This shaft carries the roll drive through a robot's forearm, from a gear at the back to a reducer at the front. Measure from the rear face of its 6008 ball bearing (40 × 68 × 15), forward positive.

- Gear: bore 40, from −28 to 0, with a keyway 10 mm wide and 2.8 mm deep.
- Bearing: 0 to 15; it must be located on the shaft.
- Lip seal for a 40 mm shaft: 397 to 405.
- Reducer input: 40 mm socket from 425 to 453, same keyway.
- Another shaft, 25 mm thick, runs through the middle at a different speed and must not touch.

Peak torque is 24 N m at up to 2,360 rpm. The front end runs in grease. We build 300 robots a year with one each.

Gear, bearing, seal and reducer all want 40 mm, so the outside can stay one diameter. That allows ground C45 tube, sawn to 480.8 mm, with only its ends and one groove turned. At 2,360 rpm the lip runs at 4.9 m/s, where seals ask for a track of 55 HRC, and untreated C45 stays below 30. So the track is induction-hardened to at least 55 HRC from 394 to 408 mm, 3 mm past the seal at each side, and then reground without lead, to between 39.9 and 40 mm across. The 28 mm bore leaves 1.5 mm round the inner shaft.

Torque hardly matters: 24 N m in a 40/28 tube is 2.5 MPa. What limits the wall is the key seats. They are 3.5 mm deep for low-form keys and leave 2.5 mm of the 6 mm wall. Each is 22 mm long and lies wholly inside its hub. A groove at 15 mm, 37.5 mm across at its root, takes a circlip that the bearing is pressed against. Both ends have a 0.8 mm chamfer to start the hubs.

The part in CadQuery (millimetres):

```python
"""R shaft, along z with +z forward; the bearing's rear face, the brief's datum, is at z = 209."""

import cadquery as cq

LEAD_IN = 0.8
KEY = (10, 6, 2.8)  # DIN 6885, low form on tubes: width, height, depth in the hub
KEY_LENGTH, KEY_PLAY = 22, 0.3
BEARING = (40, 68, 15)  # 6008
CIRCLIP = (37.5, 1.75, 46)  # DIN 471: groove, thickness, outside
CASING_FRONT = 215
FOREARM_END = 664
FOREARM_BACK = CASING_FRONT - 6
SHAFT, BORE = 40, 28
SHAFT_ENDS = (181.2, FOREARM_END - 2)
KEYS_AT = (196, 648)
CLIP_AT = FOREARM_BACK + BEARING[2]  # the bearing is pressed up to a circlip

start, end = SHAFT_ENDS
# R's seal track, z = 603 to 617, is induction-hardened to 55 HRC and reground to 39.9 to 40
shaft = (
    cq.Workplane("XY", origin=(0, 0, start))
    .circle(SHAFT / 2)
    .circle(BORE / 2)
    .extrude(end - start)
    .edges(cq.selectors.RadiusNthSelector(-1))
    .chamfer(LEAD_IN)
)

root, t, _ = CIRCLIP
clip_groove = (
    cq.Workplane("XY", origin=(0, 0, CLIP_AT))
    .circle(SHAFT / 2 + 1)
    .circle(root / 2)
    .extrude(t + 0.1)
)

width, height, depth = KEY
key_seats = (
    cq.Workplane("YZ", origin=(SHAFT / 2, 0, 0))
    .pushPoints([(0, at) for at in KEYS_AT])
    .slot2D(KEY_LENGTH, width, 90)
    .extrude(-(height - depth + KEY_PLAY))
)

result = shaft.cut(clip_groove).cut(key_seats)
```
